- Job: hold the outer ring of a servo motor's front ball bearing against a lip, so that the shaft cannot shift lengthwise.
- Datum: the ring's rear face. The bearing is 47 mm outside, and its outer ring is 3 mm thick radially at this face.
- The aluminium hub round it ends 0.15 mm below the datum. The ring's width may be up to 0.12 mm under size.
- The hub has four M3 threads on a 57 mm circle, 90° apart.
- The bearing's inner ring, 28.6 mm across, turns at 3,300 rpm and must stay free.
- Room: 78 mm across, and 7 mm behind the datum before the windings begin.
- Load: 100 N of shaft thrust, either way, without play.
- Inside a closed motor, up to about 120 °C.
- 10,000 a year.

The ring stands proud of the hub, so a flat plate is enough: its screws pull it across the 0.15 mm gap and it presses on the ring like a spring. Since the gap is larger than the ring's 0.12 mm width tolerance, a narrow bearing is still gripped.

The bore is 41 mm. It covers the outer ring's full 3 mm and clears the turning inner ring by 6.2 mm all round. The outside is 68 mm, which leaves 3.8 mm of metal beyond each 3.4 mm screw hole and 5 mm to the surrounding wall.

I take 2.5 mm S355. With low screw heads on top, it still keeps clear of the windings. The part has no bends or threads, so one compound die pierces and blanks it. That keeps bore and holes true to each other and suits 10,000 a year. Tumbling takes off the burr, and zinc plating protects the edges.

The model, in OpenSCAD:

```openscad
// Bearing retainer.

$fn = 96;

CLEAR_3 = 3.4;
RETAINER_D = 68;
RETAINER_BORE = 41;
RETAINER_T = 2.5;
RETAINER_CIRCLE = 57;
eps = 0.01;

module hole(d) {
    translate([0, 0, -eps])
        cylinder(d = d, h = RETAINER_T + 2 * eps);
}

module retainer() {
    difference() {
        cylinder(d = RETAINER_D, h = RETAINER_T);
        hole(RETAINER_BORE);
        for (k = [0 : 3])
            rotate([0, 0, 45 + 90 * k])
                translate([RETAINER_CIRCLE / 2, 0, 0])
                    hole(CLEAR_3);
    }
}

retainer();
```
